Our bucket-elevator gearbox needs an input shaft that takes up to 296 Nm at 1,450 rpm, in either direction, and drives a bevel wheel at 572 rpm; we build 300 a year and cannot grind gear teeth ourselves. The wheel has 38 teeth of module 4.5, a 28 mm face, a 25° right-hand spiral and a profile shift of −0.3, and its axis crosses the shaft's at 90°. Back from that crossing, two taper roller bearings 32 mm wide, of 50 and 45 mm bore, have their cone backs at 90 and 240 mm, an M45 × 1.5 lock nut with a tab washer sets their play from behind, a 35 × 40 × 20 mm seal sleeve sits from 276 to 296 mm, and a coupling with a 35 mm bore, a 10 × 8 × 50 mm key and an M12 screw takes the last 58 mm.

One shaft has to carry the pinion, two bearings, a seal sleeve and the coupling. The pinion needs 38 × 572 / 1,450 = 15 teeth, and I cut them in the shaft itself. A loose pinion on a 35 mm seat would have under 4 mm of metal below its teeth at the small end.

The shaft is turned from 20MnCr5, and the teeth are milled and carburised for hard flanks on a tough core. They are then lapped with their wheel, which needs no tooth grinder. The nut's thread is left soft, so that it does not become brittle.

The seats grow from 35 to 50 mm toward the pinion, so everything slides on from the coupling end. The pinion's back is the front bearing's shoulder. The rear seat runs 2 mm past its bearing, which leaves the nut room to set the play.

Even on the 30 mm left beside the coupling keyway, 16 × 296,000 / (π × 30³) = 56 N/mm².

The model, in build123d:

```python
"""Input shaft, along z: the bevel axes cross at z = 0 and the coupling end points to -z.
The places named _X, and INPUT_END, count from a plane 132 mm back from the crossing."""

import math
from collections import namedtuple
from build123d import *

Bearing = namedtuple("Bearing", "name bore outside width cup angle rollers")
Key = namedtuple("Key", "width height length shaft hub")
Holes = namedtuple("Holes", "places along drill depth tap tap_depth face reamed", defaults=(0, 0, None, False))
FIRST_X = 132
REAR_BEARING = Bearing("33209", 45, 85, 32, 25, 14.5, 19)
FRONT_BEARING = Bearing("33210", 50, 90, 32, 24.5, 15.5, 20)
TAP_DRILL = {6: 5, 8: 6.8, 10: 8.5, 12: 10.2, 14: 12, 20: 17.5}
FRONT_CONE_X, REAR_CONE_X = 42, -108
INPUT_SEAL, OUTPUT_SEAL = (40, 55, 7), (115, 140, 12)  # DIN 3760 AS, with a dust lip: track, bore, width
SLEEVE_L = 20  # the input seal runs on a hardened sleeve, which can be renewed
PRESSURE_ANGLE, SHIFT = 20, 0.3  # pinions are shifted out and wheels in
BACKLASH = 0.16
BEVEL_PINION, BEVEL_WHEEL, BEVEL_MODULE, BEVEL_FACE, SPIRAL = 15, 38, 4.5, 28, 25
BEVEL_SEAT, SECOND_SEAT, OUTPUT_SEAT = 55, 70, 125
BEVEL_FIT, WHEEL_FIT = 0.07, 0.09  # interference of the wheels on the gearbox's other shafts
CONE_FIT = 0.02
END_FIT = 0.015
KEY_FIT = 0.03
HUB_LEAD, SEAL_LEAD = (0.5, 3), (2.75, 7.5)  # height and length of lead-in tapers on the other shafts; this one has none
INPUT_D, INPUT_L, INPUT_END = 35, 58, -222  # short shaft end to ISO 775
INPUT_KEY = Key(10, 8, 50, 5, 3.3)  # DIN 6885 A, with the depths in shaft and hub
KEY_CORNER = 0.5


def outline(*corners):
    """A face through (u, v) corners; a third number is that corner's radius."""
    face = Face(Wire.make_polygon([c[:2] for c in corners]))
    for u, v, *radius in corners:
        if radius:
            face = face.fillet_2d(radius[0], face.vertices().sort_by_distance((u, v, 0))[:1])
    return face if face.normal_at().Z > 0 else -face


def turned(corners):
    """The solid that (radius, z) corners sweep about z."""
    return Solid.revolve(Plane.XZ * outline(*corners), 360, Axis.Z)


def bore_of(holes):
    """What each of the holes takes away: its mouth is at its place and it runs in the direction `along`. A thread is drawn at its major diameter."""
    r, thread = holes.drill / 2, holes.tap / 2
    point = 0 if holes.reamed else r * math.tan(math.radians(31))  # reamed holes are drawn flat at the end
    wall = [(thread, 0), (thread, holes.tap_depth), (r, holes.tap_depth)] if holes.tap else [(r, 0)]
    if holes.face:
        wall = [(holes.face[0] / 2, 0), (holes.face[0] / 2, holes.face[1]), (wall[0][0], holes.face[1]), *wall[1:]]
    hole = turned([(0, 0), *wall, (r, holes.depth), (0, holes.depth + point)])
    return [Plane(place, z_dir=holes.along) * hole for place in holes.places]


def tapped(places, along, size, depth):
    return Holes(places, along, TAP_DRILL[size], depth + 5, size, depth)


FRONT_CUP_X, REAR_CUP_X = FRONT_CONE_X - FRONT_BEARING.width, REAR_CONE_X + REAR_BEARING.width


def tooth_gap(radius, width, depth, height, corner, pressure=PRESSURE_ANGLE, helix=0):
    """(radius, angle) along one side of the gap that a rack's tooth generates, from the root up. The tooth is `width`
    wide at the pitch line, reaches `depth` below it and `height` above it, and has its tip rounded by `corner`."""
    alpha, stretch = math.radians(pressure), 1 / math.cos(math.radians(helix))
    u, v = width / 2 + (corner - depth) * math.tan(alpha) - corner / math.cos(alpha), corner - depth
    rack = [(u + corner * math.cos(a), v - corner * math.sin(a), a) for a in (alpha + (math.pi / 2 - alpha) * f for f in (1, 0.5, 0.25, 0.1))]
    low = v - corner * math.sin(alpha)
    rack += [(width / 2 + h * math.tan(alpha), h, alpha) for h in (low + (height - low) * k / 7 for k in range(8))]
    side = []
    for across, h, normal in rack:
        contact = -h / math.tan(normal) / stretch  # where the normal passes through the pitch point
        side.append((math.hypot(contact, radius + h), math.atan2(contact, radius + h) + (across * stretch - contact) / radius))
    return side


def gap_wire(side, place):
    """The closed outline of a gap; place(radius, angle) gives each point."""
    left, right = [place(r, -a) for r, a in side], [place(r, a) for r, a in side]
    return Wire([Edge.make_spline(left), Edge.make_line(left[-1], right[-1]), Edge.make_spline(right[::-1]), Edge.make_line(right[0], left[0])])


CONE = BEVEL_MODULE / 2 * math.hypot(BEVEL_PINION, BEVEL_WHEEL)  # from the apex to the heel


def bevel_point(teeth, distance, height):
    """(radius, z) at `distance` from the apex along the pitch cone and `height` above it, as scaled to the heel."""
    angle = math.asin(BEVEL_MODULE * teeth / 2 / CONE)
    height *= distance / CONE
    return distance * math.sin(angle) + height * math.cos(angle), height * math.sin(angle) - distance * math.cos(angle)


def bevel_tip(teeth):
    return BEVEL_MODULE * (0.85 + (SHIFT if teeth == BEVEL_PINION else -SHIFT))


def bevel_gaps(teeth, hand):
    """The gaps of a spiral bevel gear whose apex is the origin; one of them lies toward -x at mid face."""
    shift, angle = SHIFT if teeth == BEVEL_PINION else -SHIFT, math.asin(BEVEL_MODULE * teeth / 2 / CONE)
    pressure = math.atan(math.tan(math.radians(PRESSURE_ANGLE)) / math.cos(math.radians(SPIRAL)))
    radius, wind = CONE * math.tan(angle), hand * math.tan(math.radians(SPIRAL)) / math.sin(angle)
    gap = BEVEL_MODULE * (math.pi / 2 - 2 * shift * math.tan(pressure)) + BACKLASH
    side = tooth_gap(radius, gap, BEVEL_MODULE * (1.1 - shift), bevel_tip(teeth) + 1.5, 0.36 * BEVEL_MODULE, math.degrees(pressure))

    def place(r, a):  # from the back cone onto the plane that touches it, along the spiral
        (u, z), turn, reach = bevel_point(teeth, CONE, r - radius), a / math.cos(angle), math.hypot(CONE, r - radius)
        for _ in range(4):
            scale_up = CONE / (u * math.cos(turn) * math.sin(angle) - z * math.cos(angle))
            along, turn = turn, a / math.cos(angle) + wind * math.log(scale_up * reach / CONE)
        return Vector(u * math.cos(along), u * math.sin(along), z) * scale_up

    middle = CONE - BEVEL_FACE / 2
    distances = [middle + (BEVEL_FACE / 2 + 4) * k / 3 for k in range(-3, 4)]
    one = Solid.make_loft([Rot(0, 0, math.degrees(wind * math.log(d / middle))) * gap_wire(side, lambda r, a: place(r, a) * (d / CONE)) for d in distances])
    return [Rot(0, 0, 180 + 360 * k / teeth) * one for k in range(teeth)]


LEADS = {OUTPUT_SEAL[0]: SEAL_LEAD, BEVEL_SEAT + BEVEL_FIT: HUB_LEAD, SECOND_SEAT + WHEEL_FIT: HUB_LEAD, OUTPUT_SEAT + WHEEL_FIT: HUB_LEAD}


def stepped(start, steps):
    """The section of a shaft along z from its (diameter, end) steps: edges chamfered, shoulders rounded."""
    corners, z0 = [(0, start)], start
    for k, (d, z1) in enumerate(steps):
        before, after = steps[k - 1][0] if k else 0, steps[k + 1][0] if k + 1 < len(steps) else 0
        for other, z, way in ((before, z0, 1), (after, z1, -1)):
            high, long = LEADS.get(d, (1.5, 1.5) if d - other > 14 else (0.5, 0.5))
            corners += [(d / 2, z, min(1, (other - d) / 6))] if other > d else [(d / 2 - high, z), (d / 2, z + way * long)][::way]
        z0 = z1
    return corners + [(0, z0)]


def key_place(key, diameter, middle):
    """The floor of a keyway on the +x side of a shaft."""
    return Location(Plane((diameter / 2 - key.shaft, 0, middle), x_dir=(0, 0, 1), z_dir=(1, 0, 0)))


def keyway_of(key, place):
    with BuildPart() as keyway:
        with BuildSketch():
            SlotOverall(key.length, key.width - KEY_FIT)
        extrude(amount=key.height)
        fillet(keyway.edges().group_by(Axis.Z)[0], KEY_CORNER)
    return place * keyway.part


def shaft(corners, gaps, key, place, holes=()):
    with BuildPart() as body:
        add(turned(corners))
        add([*gaps, *holes], mode=Mode.SUBTRACT)
        add(keyway_of(key, place), mode=Mode.SUBTRACT)
    return body.part


NUT_THREAD = 45
RELIEF = 4
THREAD_START, THREAD_END = REAR_CONE_X - 17 - FIRST_X, REAR_CONE_X + 1 - FIRST_X
TAB_SLOT = Key(7, 4, 26, 3, 0)
INPUT_STEPS = [(INPUT_D + END_FIT, INPUT_END + INPUT_L + SLEEVE_L - FIRST_X), (INPUT_SEAL[0], THREAD_START), (NUT_THREAD, THREAD_END), (NUT_THREAD - 2.4, THREAD_END + RELIEF),
               (REAR_BEARING.bore + CONE_FIT, REAR_CUP_X + 2 - FIRST_X), (48, FRONT_CUP_X - 2 - FIRST_X), (FRONT_BEARING.bore + CONE_FIT, FRONT_CONE_X - FIRST_X), (60, 0)]
INPUT_KEYWAY = Rot(0, 0, 90) * key_place(INPUT_KEY, INPUT_D, INPUT_END + INPUT_L / 2 - FIRST_X)
TAB_KEYWAY = Rot(0, 0, 90) * key_place(TAB_SLOT, NUT_THREAD, THREAD_END + RELIEF - 0.5 - TAB_SLOT.length / 2)
INPUT_HOLE = tapped([(0, 0, INPUT_END - FIRST_X)], (0, 0, 1), 12, 28)  # for the screw that holds the coupling on
INPUT_CENTRE = 16
CENTRE = 8


def centre_seat(size):
    return turned([(0, 0), (size / 2, 0), (0, size / 2 / math.tan(math.radians(30)))])


def end_hole(hole, centre):
    return Pos(*hole.places) * centre_seat(centre) + bore_of(hole)


def input_outline():
    """The last step is the pinion's back, from which its cones rise."""
    heel, toe = (bevel_point(BEVEL_PINION, distance, bevel_tip(BEVEL_PINION)) for distance in (CONE, CONE - BEVEL_FACE))
    return stepped(INPUT_END - FIRST_X, INPUT_STEPS)[:-4] + [bevel_point(BEVEL_PINION, CONE, -2), heel, toe, (0, toe[1])]


section = input_outline()
holes = [end_hole(INPUT_HOLE, INPUT_CENTRE), Pos(0, 0, section[-1][1]) * Rot(180, 0, 0) * centre_seat(CENTRE), keyway_of(TAB_SLOT, TAB_KEYWAY)]

result = shaft(section, bevel_gaps(BEVEL_PINION, 1), INPUT_KEY, INPUT_KEYWAY, holes)
```
